Each slot of a twelve-tooth motor stator holds two coils of different phases. One insert per slot must keep the wire out of the rotor's gap and keep the two coils apart.

- The stack is 120 mm long. Radii are from the motor's axis, along the slot's middle.
- The slot's mouth is 3.5 mm wide. Behind it the slot widens, to 10.3 mm at radius 51.4.
- A folded liner's flaps lie behind the insert. Their faces slope 15° either side, and would meet at radius 53.9.
- The liner's floor is at radius 70.1 in the slot's middle, and slopes 15° toward the axis either side.
- A lane 3 mm wide is free between the coils.
- The end turns reach 11 to 15 mm beyond the iron. From 4 mm on, neighbouring coils round away from each other.
- The insert slides in from one end after winding and is then impregnated.
- Winding at up to 155 °C, inverter supply of 400 V.
- 24,000 a year.

Two jobs, closing the mouth and parting the phases, go into one T-shaped moulding. PPS with 40% glass stands 155 °C and the impregnating resin, and at 24,000 a year a mould is cheap per piece.

The head is 10 mm wide behind a 3.5 mm mouth, so it overlaps the teeth's tips by 3.25 mm a side and cannot fall toward the rotor. Its back slopes 15° each way to lie along the liner's flaps, with 0.05 mm of play.

The stem is 2 mm thick at the head, in a 3 mm lane. One degree of draft thins it to 1.4 mm at its end, about 0.3 mm short of the liner's floor in the middle, but only 0.07 mm at its corners, where the floor slopes toward it. That is only some 0.02 mm more than the head's play, less than a mould holds, so the stem may meet the floor before the head meets the flaps. The head also has 0.06 mm toward the teeth's tips, so a stem up to 0.1 mm too long still slides in. A 0.4 mm radius joins it to the head.

The piece is 144 mm long at the head, so it parts the coils for 10 to 12 mm beyond the iron at each end. The outer end turns reach some 4 mm further, but there the coils have rounded at least 7 mm apart. The ends slope by 5° to lead it in.

The model, in build123d:

```python
"""Slot wedge. x is the radius from the motor's axis, along the slot's middle, and the length runs along z. The head lies between the teeth's tips and the liner's flaps, the stem in the lane between the coils; z = 0 is the middle of the stack."""

import math
from build123d import *

MOULDED_R = 0.4
STACK = 120
TEETH = 12
TOOTH_TO = 68
LINER_T = 0.25
LINER_FROM = 52.1
CAP_DRAFT = 1
WEDGE_W, WEDGE_FROM, WEDGE_PLAY, WEDGE_OVERHANG, WEDGE_SLOPE, DIVIDER_T = 10, 51.4, 0.05, 12, 5, 2  # the wedge shuts a slot, and its stem parts the two phases in it
SLOT_HALF_ANGLE = 180 / TEETH


def tan(degrees):
    return math.tan(math.radians(degrees))


def near(shapes, points):
    return [s for s in shapes if any(math.dist((s.X, s.Y), p) < 0.01 for p in points)]


def under_flap(y):
    return (LINER_FROM - WEDGE_PLAY) / math.cos(math.radians(SLOT_HALF_ANGLE)) - y * tan(SLOT_HALF_ANGLE), y

root, end, length = under_flap(DIVIDER_T / 2), (TOOTH_TO - 2 * LINER_T) / math.cos(math.radians(SLOT_HALF_ANGLE)), STACK + 2 * WEDGE_OVERHANG
side = [(WEDGE_FROM, WEDGE_W / 2), under_flap(WEDGE_W / 2), root, (end, DIVIDER_T / 2 - (end - root[0]) * tan(CAP_DRAFT))]
with BuildPart() as wedge:
    with BuildSketch() as section:
        Polygon(*[(x, -y) for x, y in side], *side[::-1], align=None)
        fillet(near(section.vertices(), [root, (root[0], -root[1])]), MOULDED_R)
    extrude(amount=length / 2, both=True)
    with BuildSketch(Plane.XZ):  # its ends slope, to lead it in
        Polygon(*[(x, way * (length / 2 - (x - WEDGE_FROM) * tan(WEDGE_SLOPE))) for x, way in ((WEDGE_FROM, -1), (end, -1), (end, 1), (WEDGE_FROM, 1))], align=None)
    extrude(amount=WEDGE_W, both=True, mode=Mode.INTERSECT)

result = wedge.part
```
